Ink can drip from the table of our slot die coater on to the ball screw and rails below. Please design the cover that lies between them. It stays still while the carriage runs along it for 350 mm, with its body under the cover and its two arms rising past the sides.

With x from the bed's left end, y from its middle and z from the deck:

- four pillars with M4 threads end at z 60, at x 8 and 566, y ±42; none can stand between them, as the carriage passes there
- the carriage's body reaches up to z 57, and the plate on its arms begins at z 88
- the arms' inner faces run at y ±51
- the bed is 574 long; the plate at its left end rises past the cover, and the one at its right end reaches up to z 63

The cover bears only its own weight. It gets wiped with solvents and comes off for greasing. We make 60 machines a year, one cover in each.

Sag sets the thickness. The cover spans 558 mm between its pillars, and the carriage runs 3 mm under it. A 3.04 mm aluminium sheet sags about 0.6 mm under its own weight (5qL⁴/384EI, with q = 0.008 N/mm and I = 234 mm⁴). Sag grows with the inverse square of thickness, so half of it would give 2.5 mm and almost touch the carriage.

Folded edges would stiffen a thinner sheet, but downward they would use up the same 3 mm. A flat sheet is also wiped clean more easily.

Steel would sag as much and weigh 1.4 kg instead of 0.5 kg. I use 5052-H32, laser cut and anodised, which won't rust under ink and solvents.

The width of 100 mm leaves 1 mm to each of the carriage's arms. The length of 573 mm leaves 0.5 mm at each end, so the cover drops in between the end plates without force. Four 4.5 mm holes take its screws.

The part in build123d (millimetres):

```python
"""Bed cover. x and y are the brief's; z = 0 is the cover's underside, which lies on the pillars 60 over the deck."""

from build123d import *

Z = Vector(0, 0, 1)
DOWN = (Align.CENTER, Align.CENTER, Align.MAX)  # hangs under its origin


def both(*sizes):
    """Each size to either side of the middle."""
    return sorted(side * size for size in sizes for side in (-1, 1))


def grid(xs, ys, zs):
    """Every point that these coordinates give; each is a number or a list."""
    xs, ys, zs = (v if isinstance(v, (list, tuple)) else [v] for v in (xs, ys, zs))
    return [Vector(x, y, z) for x in xs for y in ys for z in zs]


CLEARANCE = {3: 3.4, 4: 4.5, 5: 5.5, 6: 6.6, 8: 9}
COUNTERBORE = {3: 6.5, 4: 8, 5: 9.5, 6: 11}
BED_L = 574
BED_COVER_W = 100
BED_COVER_T = 3.04
BED_COVER_SCREWS = (8, BED_L - 8), both(42)


def facing(point, way, across=None):
    """A place whose z points along way, and whose x along across."""
    return Location(Plane(Vector(point), x_dir=across, z_dir=way))


def block(xs, ys, zs, mode=Mode.ADD):
    """A box between these limits."""
    with Locations((min(xs), min(ys), min(zs))):
        Box(*(max(v) - min(v) for v in (xs, ys, zs)), align=Align.MIN, mode=mode)


def bore(points, way, d, depth):
    """Flat-bottomed or through holes in a face that looks along way."""
    with Locations(*[facing(p, way) for p in points]):
        Cylinder(d / 2, depth, align=DOWN, mode=Mode.SUBTRACT)


def clear(points, way, m, through, head=0):
    """Clearance holes for screws, counterbored by head."""
    bore(points, way, CLEARANCE[m], through)
    if head:
        bore(points, way, COUNTERBORE[m], head)


with BuildPart() as cover:
    block((0.5, BED_L - 0.5), both(BED_COVER_W / 2), (0, BED_COVER_T))
    clear(grid(*BED_COVER_SCREWS, 0), -Z, 4, BED_COVER_T)

result = cover.part
```
